A soft rubber-like sweeping roller, 218 mm long, needs a core that keeps it straight and carries its idle end. Measure along the roller's axis from its middle. The roller has a hexagon bore, 9.92 mm across flats, right through. On the drive side a separate stub fills the bore from 93 outward and turns the roller. On the idle side a 608 bearing, 8 mm bore and 7 wide, sits from 118 to 125. The roller runs at 1,500 rpm in dust and damp, and the floor pushes on it with about 20 N. A cleaner pulls roller, core and bearing out together by hand. 3,000 a year are needed.

Short plugs at both ends would leave the soft roller to sag between them. I run the shaft almost through instead: 10 mm hexagon bar, hexagonal for 210 mm, which stops 1 mm short of the drive stub.

Held at both ends, with 20 N at its middle, the bar bends 20 × 210³ / (48 × 193,000 × 601) = 0.03 mm. Its drive end is held only through the soft roller round the stub, whose give has to be tested. The hexagon's flats keep the roller from turning on it. At full size the hexagon is 0.08 mm larger than the bore, so the roller also grips it. But stock bar, drawn to h11, may be 0.09 mm thinner, which leaves 0.01 mm of play and no grip to bring the core out with the roller. Before the roller is made, its bore must come down to 9.82 mm at most, which leaves at least 0.09 mm of grip on the thinnest bar.

Stock hexagon bar leaves only the idle end to turn: a journal 8 mm across and 7.5 mm long, with a 0.5 mm chamfer to start the bearing. The hexagon's end is the shoulder against which the bearing seats, 9 mm outside the roller. Stainless 303 turns easily and needs no coating in the damp.

CAD program (FreeCAD, mm):

```python
"""Dry shaft."""

import math
import FreeCAD as App
import Part
from FreeCAD import Vector

SHEET = 4
FRAME_X = 121
HEX = 10
JOURNAL = 8
BEARING_W = 7


def hexagon(flats, z):
    return [Vector(flats / math.sqrt(3) * math.cos(k * math.pi / 3), flats / math.sqrt(3) * math.sin(k * math.pi / 3), z) for k in range(6)]


STUB_X = 93

start, shoulder = BEARING_W - FRAME_X - SHEET, STUB_X - 1  # the hexagon's ends
r = JOURNAL / 2
end = start - BEARING_W - 0.5

corners = hexagon(HEX, start)
shaft = Part.Face(Part.makePolygon(corners + corners[:1])).extrude(Vector(0, 0, shoulder - start))
journal = Part.makeCylinder(r, start - end - 0.5, Vector(0, 0, end + 0.5))
tip = Part.makeCone(r - 0.5, r, 0.5, Vector(0, 0, end))

result = shaft.multiFuse([journal, tip]).removeSplitter()
Part.show(result)
```
